- Middle gear of a reduction that turns a fine adjusting screw. Two per machine, 40,000 a year.
- Teeth: module 0.5, pressure angle 20°, 0.1 mm backlash per pair. Depths are measured down from the underside of a base plate.
- Driven by a nylon pinion: 15 teeth, 12 mm away, teeth from 1 to 4 mm deep. Above them it has a 9 mm flange, 0.4 to 1 mm deep, which must overlap this gear and so keep the pinion on its shaft.
- Drives a nylon gear: 37 teeth, 13 mm away, 4.3 to 6.5 mm deep, moving 0.15 mm up and down as the screw turns.
- Runs on a fixed steel shoulder, 3 mm diameter and 7 mm long, with a 5 mm head at its lower end.
- Tooth load under 1 N, slow, no regular greasing, −10 to 50 °C.

The centre distances settle the teeth: 33 on the driven side and 15 on the driving side. Moulding both as one piece keeps them concentric and needs no joint. Acetal slides well on steel and on nylon without grease, and 1 N on a tooth is little for it.

The 33-tooth wheel is 2 mm thick and lies 1.4 to 3.4 mm deep, within the pinion's teeth and 0.4 mm under its flange. The flange overlaps the wheel's rim by about 1.2 mm.

The small gear is 3.5 mm wide, so the 2.2 mm teeth it drives stay fully in mesh as they rise and fall.

A 5.5 mm boss above the wheel brings the length to 6.8 mm, which leaves 0.2 mm of end play on the shoulder. The bore is 3.15 mm, for free running after moulding. The mould's gate is on the small gear's end face, outside the axle's head.

The part in FreeCAD (millimetres):

```python
"""Compound gear. z = 0 is the small gear's end face, 6.9 mm below the base plate's underside; z points up to the plate."""

import FreeCAD as App
import Part
from FreeCAD import Vector
from math import acos, cos, degrees, pi, radians, sin, tan

MODULE = 0.5
PINION = 15
IDLER = 33
BACKLASH = 0.1


def polar(r, angle, z):
    return Vector(r * cos(radians(angle)), r * sin(radians(angle)), z)


def spur(teeth, depth):
    """Involute teeth, one of them on +x."""
    pitch = MODULE * teeth / 2
    base, root, tip = pitch * cos(radians(20)), pitch - 1.25 * MODULE, pitch + MODULE

    def point(r, side, tooth):
        roll = [tan(a) - a for a in (radians(20), acos(min(base / r, 1)))]
        angle = 360 * tooth / teeth + side * degrees((pi * MODULE - BACKLASH) / 4 / pitch + roll[0] - roll[1])
        return polar(r, angle, depth[0])

    edges = []
    for k in range(teeth):
        edges += [
            Part.Arc(point(root, -1, k), point(pitch, -1, k), point(tip, -1, k)).toShape(),
            Part.LineSegment(point(tip, -1, k), point(tip, 1, k)).toShape(),
            Part.Arc(point(tip, 1, k), point(pitch, 1, k), point(root, 1, k)).toShape(),
            Part.LineSegment(point(root, 1, k), point(root, -1, (k + 1) % teeth)).toShape(),
        ]
    return Part.Face(Part.Wire(edges)).extrude(Vector(0, 0, depth[1] - depth[0]))


gear = spur(PINION, (0, 3.5)).fuse(spur(IDLER, (3.5, 5.5)))
hub = Part.makeCylinder(5.5 / 2, 6.8 - 5.5, Vector(0, 0, 5.5))
bore = Part.makeCylinder(3.15 / 2, 6.8)

result = gear.fuse(hub).cut(bore)
Part.show(result)
```
